First driven wheel of a servo, right behind the motor. Heights are from the deck below it.

- The motor's pinion has 12 teeth, module 0.3, shift +0.3, and stands 9.45 mm away. The wheel turns 4.25 times slower, at about 4,000 rpm.
- It is pressed onto a hardened pinion's toothed spigot, 2.65 mm across and 1 mm long, which comes in from above.
- It turns on a thrust face at 0.3 mm. Under the hood that it reaches into, the roof is at 1.6 mm.
- It slides in flat from the side, through a way 16.1 mm wide.
- Torque at stall 0.037 N·m, for seconds. Greased, dry.
- 50,000 a year.

The load is light: 0.037 N·m / 7.65 mm = 4.8 N at the teeth. Height is what is short. A 1 mm disc of mild steel leaves 0.3 mm of air above and below.

The ratio asks for 51 teeth. At 9.45 mm centres the shifts cancel, so the wheel takes −0.3 and measures 15.72 mm across, which passes the 16.1 mm way in. The teeth are thinned by 0.05 mm for backlash.

A plain disc with a hole suits a blanking die. Blanked teeth this fine would have torn flanks, so they are hobbed afterwards, with a stack of discs on one arbor. The hole is reamed first, because the teeth are cut true to it. At 2.6 mm it is 0.05 mm under the spigot, whose tooth stubs bite in; a small chamfer on the upper side leads the spigot in.

CAD program (CadQuery, mm):

```python
"""Gear 1 wheel. Its underside is z = 0, which lies 0.3 mm above the deck."""

import math
import cadquery as cq

PRESSURE_ANGLE = 20
WHEEL_1 = (0.3, 51, -0.3, 0.05)


def tip_r(gear):
    return gear[0] * (gear[1] / 2 + 1 + gear[2])


def root_r(gear):
    return tip_r(gear) - 2.25 * gear[0]


BREAK = 0.1  # chamfer at the bore's upper mouth
WHEEL_1_T = 1
WHEEL_1_BORE = 2.6


def turned(points):
    """A solid of revolution about Z through (radius, z) points."""
    return cq.Workplane("XZ").polyline(points).close().revolve(360, (0, 0, 0), (0, 1, 0))


def polar(r, angle):
    return r * math.cos(angle), r * math.sin(angle)


def tooth_outline(gear):
    """The outline of a set of involute teeth, of which one points along +X."""
    module, teeth, shift, thinning = gear
    alpha, pitch_r, step = math.radians(PRESSURE_ANGLE), module * teeth / 2, 2 * math.pi / teeth
    base_r, root, rim = pitch_r * math.cos(alpha), root_r(gear), tip_r(gear) + 0.01
    at_pitch = (module * (math.pi / 2 + 2 * shift * math.tan(alpha)) - thinning) / (2 * pitch_r)
    foot = root + 0.2 * module
    flank = []
    for r in (foot + (rim - foot) * k / 4 for k in range(5)):
        roll = math.acos(min(base_r / r, 1))
        flank.append((r, at_pitch + math.tan(alpha) - alpha - math.tan(roll) + roll))
    outline = cq.Workplane("XY").moveTo(*polar(foot, -flank[0][1]))
    for k in range(teeth):
        rising, falling = ([polar(r, k * step + side * half) for r, half in flank] for side in (-1, 1))
        outline = (
            outline.spline(rising[1:], includeCurrent=True)
            .lineTo(*falling[-1])
            .spline(falling[-2::-1], includeCurrent=True)
            .threePointArc(polar(root, (k + 0.5) * step), polar(foot, (k + 1) * step - flank[0][1]))
        )
    return outline.close()


def wheel_1_profile():
    r, bore, t = tip_r(WHEEL_1), WHEEL_1_BORE / 2, WHEEL_1_T
    return [(r, 0), (r, t), (bore + BREAK, t), (bore, t - BREAK), (bore, 0)]


result = turned(wheel_1_profile()).intersect(tooth_outline(WHEEL_1).extrude(WHEEL_1_T))
```
